Each end of the air-cooled condenser in a bench refrigerated bath needs a support between the cabinet's front frame and the fan's shroud that also keeps air from passing beside the fins; condenser, shroud and fan weigh about 2 kg, so each end carries 2 x 9.81 / 2 = 10 N, in rooms from 5 to 40 °C. From the centre of the fin stack, which is 154 mm wide, 50 deep and 200 high, the frame's rear face is at y -32.8 and the shroud's front face at y 45, both with M4 screws at x ±90, z ±75; the frame's opening is 156 mm wide, and the shroud's roof and floor 155 mm. Sixteen copper tubes, in two columns of eight at 25 mm pitch both ways, pass through at 7.94 mm diameter and are then expanded to 8.24 mm; 6,000 supports are needed a year.

A channel does both jobs. Its web carries the tubes and walls in the air, and its two flanges meet frame and shroud. It is laser-cut and folded from 1.2 mm galvanised steel.

The web's inner face is at x 78, level with the edge of the frame's opening and 0.5 mm from the shroud's roof and floor. It is 77.8 mm deep, the full distance from frame to shroud, and as high as the fins, so little air gets past them. The flanges are 19 mm wide and turn outward, out of the air's way.

The sixteen holes are 8.24 mm. A tube goes through with 0.15 mm to spare all round and grips the plate once it is expanded. The screw holes in the flanges are 5.4 mm, for clinch nuts. Top and bottom are alike, so the same plate, turned over, fits the other end.

The part in build123d (millimetres):

```python
"""End plate."""

from build123d import *

PANEL_T = 1.0
FRAME_T = 1.2
M4_CLINCH = 5.4
FLANGE = 18
ROWS = 8
ROW_PITCH = 25
EXPANDED_D = 8.24  # the hairpins are laced at their stock size, then expanded to this
CONDENSER_Y, CONDENSER_Z, CONDENSER_W, CONDENSER_H = 35, 140, 156, ROWS * ROW_PITCH
SHROUD_Y = 80
RIGHT = (1, 0, 0)
FORE = (0, -1, 0)
AFT = (0, 1, 0)
CUT, SIDES = Mode.SUBTRACT, (-1, 1)


def facing(way, x, y, z):
    """A place whose z axis points that way."""
    return Plane((x, y, z), x_dir=AFT if way[0] else RIGHT, z_dir=way).location


CONDENSER = Pos(0, CONDENSER_Y, CONDENSER_Z)
CONDENSER_SCREWS, SHROUD_SCREWS = (
    [facing(way, s * 90, y, CONDENSER_Z + k * 75) for s in SIDES for k in SIDES] for way, y in ((FORE, PANEL_T), (AFT, SHROUD_Y + FRAME_T))
)


def folded(plane, corners, t, width, radii=None):
    """A strip of sheet, centred on the plane, bent round outside corners that run anticlockwise."""
    with BuildPart() as strip:
        with BuildSketch(plane.offset(-width / 2)):
            with BuildLine():
                Polyline(corners)
                offset(amount=t, side=Side.LEFT)
            make_face()
        extrude(amount=width, dir=plane.z_dir)
        for corner, r in zip(corners[1:-1], radii or [2 * t] * len(corners)):
            for skin in (1, 0):
                fillet(strip.edges().sort_by_distance(plane.from_local_coords(corner))[skin], r - skin * t)
    return strip.part


def pierce(place, seats, d):
    """Holes under the seats, in the piece that stands at place."""
    with Locations([place.inverse() * seat for seat in seats]):
        Cylinder(d / 2, 12, mode=CUT)


x, front, rear = CONDENSER_W / 2, PANEL_T + FRAME_T - CONDENSER_Y, SHROUD_Y - CONDENSER_Y
with BuildPart() as plate:
    add(folded(Plane.XY, [(x + FLANGE + 1, rear), (x, rear), (x, front), (x + FLANGE + 1, front)], FRAME_T, CONDENSER_H))
    with Locations(Plane.YZ), GridLocations(ROW_PITCH, ROW_PITCH, 2, ROWS):
        Hole(EXPANDED_D / 2)
    pierce(CONDENSER, CONDENSER_SCREWS + SHROUD_SCREWS, M4_CLINCH)

result = plate.part
```
